- Fixes a 4U case to a 19 inch rack's front post and carries a handle.
- Datum: the case's side face, at the front plane and mid-height; x outward, y back, z up; mm.
- Rack, EIA-310: two slots 10 x 7 (wide x high) at x 17.55, z ±50.8. Front 177 high, outer edge at x 26.3.
- Case side: M4 threads at y 15.5 and 33, z ±61, and at y 48, z ±35. At most 10 may stand out from the side behind the front, and slide rails pass close by.
- Cover: its skirt lies flush with the case's side, from y 24.5 back and from z 74.5 up. It slides back and lifts off while the ears stay on, so the ear must not lie over it.
- Handle: stands on the front, with M4 threads that open backward at x 7.3, z ±66.
- Load: the handle pulls forward with 273 N.
- Earth passes from the case through its screws.
- One on each side of the case: 6,000 a year.

All screws have to end flush: those on the side because of the rails, those behind the handle because of the rack's post. An M4 head 7 across sinks 1.25 deep, which would go right through 1.2 sheet. In 2 mm steel it leaves a land of 0.75.

So I fold an angle from 2 mm DC01. The side leg reaches back 54 to cover all six threads. Behind y 24 it narrows to 145 high, which ends 2 below the cover's skirt, with a notch of 12 x 50 in its rear edge. The pull acts 6.3 from the leg's middle, 1,700 N mm. If only 60 of the height carried it, that would be 43 MPa.

At 6,000 a year a progressive die pierces, countersinks and folds it. The handle's countersinks end only 0.2 from the bend and would be pulled out of shape, so they are drilled afterwards. The part is symmetrical about mid-height and fits either side. It is powder coated, with bare countersinks for the earth.

The part in OpenSCAD (millimetres):

```openscad
/* Ear. */

$fn = 96;

M4_CLEAR = 4.5;
SINK_M4 = [7, M4_CLEAR];
SIDES = [-1, 1];
WIDTH = 430;
HEIGHT = 177;
FRAME_DEPTH = 24;
OUTER = WIDTH / 2;

PANEL = 482.6;
RACK_HOLES = 465.1;
RACK_PITCH = 101.6;
RACK_SLOT = [10, 7];

EAR_T = 2;
EAR_R = 1.6;
EAR_CORNER = 4;
EAR_LEG = 54;
EAR_TAIL = 145;
EAR_NOTCH = [12, 50];

// y, and z from the middle
FRAME_SCREW = [15.5, 61];
WALL_SCREW = [33, 61];
SIDE_SCREW = [48, 35];
HANDLE_SCREW_X = 222.3;
HANDLE_SCREWS = 132;

EAR_SINKS = [for (p = [FRAME_SCREW, WALL_SCREW, SIDE_SCREW], s = SIDES) [p[0], s * p[1]]];
EAR_HANDLE_SINKS = [for (s = SIDES) [s * HANDLE_SCREWS / 2, HANDLE_SCREW_X - OUTER]];  // z, x

reach = PANEL / 2 - OUTER;
bend = EAR_R + EAR_T;
eps = 0.01;

// Quarter arc about the centre of the bend
function bend_arc(r, from, to) =
    let (n = $fn / 4)
    [for (i = [0:n])
        let (a = from + (to - from) * i / n)
        [bend + r * cos(a), bend + r * sin(a)]];

// Folded sheet
module sheet() {
    linear_extrude(HEIGHT, center = true)
        polygon(concat(
            [[reach, 0]],
            bend_arc(bend, 270, 180),
            [[0, EAR_LEG], [EAR_T, EAR_LEG]],
            bend_arc(EAR_R, 180, 270),
            [[reach, EAR_T]]
        ));
}

// Leg cut back at both ends, and notched in the middle; x is y, y is z
module leg_outline() {
    start = -2 * EAR_T;  // keeps the rounding clear of the bend
    offset(r = EAR_T) offset(r = -2 * EAR_T) offset(delta = EAR_T)
        difference() {
            union() {
                translate([start, -HEIGHT / 2])
                    square([FRAME_DEPTH - start, HEIGHT]);
                translate([start, -EAR_TAIL / 2])
                    square([EAR_LEG - start, EAR_TAIL]);
            }
            translate([EAR_LEG - EAR_NOTCH[0], -EAR_NOTCH[1] / 2])
                square([EAR_NOTCH[0] + eps, EAR_NOTCH[1]]);
        }
}

// Rounded corners; x is x, y is z
module flange_outline() {
    start = -2 * EAR_CORNER;  // keeps the rounding clear of the bend
    offset(r = EAR_CORNER) offset(delta = -EAR_CORNER)
        translate([start, -HEIGHT / 2])
            square([reach - start, HEIGHT]);
}

module rack_slot() {
    linear_extrude(EAR_T + 2 * eps)
        hull()
            for (s = SIDES)
                translate([s * (RACK_SLOT[0] - RACK_SLOT[1]) / 2, 0])
                    circle(d = RACK_SLOT[1]);
}

// Countersunk screw hole, down from z = 0
module sink(size) {
    head = size[0];
    hole = size[1];
    depth = (head - hole) / 2;
    translate([0, 0, -EAR_T - eps])
        cylinder(d = hole, h = EAR_T + 2 * eps);
    translate([0, 0, -depth])
        cylinder(r1 = hole / 2, r2 = head / 2 + eps, h = depth + eps);
}

module ear() {
    difference() {
        intersection() {
            sheet();
            translate([-eps, 0, 0])
                rotate([90, 0, 90])
                    linear_extrude(reach + 2 * eps)
                        leg_outline();
            translate([0, EAR_LEG + eps, 0])
                rotate([90, 0, 0])
                    linear_extrude(EAR_LEG + 2 * eps)
                        flange_outline();
        }

        // Rack slots
        for (s = SIDES)
            translate([RACK_HOLES / 2 - OUTER, -eps, s * RACK_PITCH / 2])
                rotate([-90, 0, 0])
                    rack_slot();

        // Countersunk screw holes
        for (p = EAR_SINKS)
            translate([EAR_T, p[0], p[1]])
                rotate([0, 90, 0])
                    sink(SINK_M4);
        for (p = EAR_HANDLE_SINKS)
            translate([p[1], EAR_T, p[0]])
                rotate([-90, 0, 0])
                    sink(SINK_M4);
    }
}

ear();
```
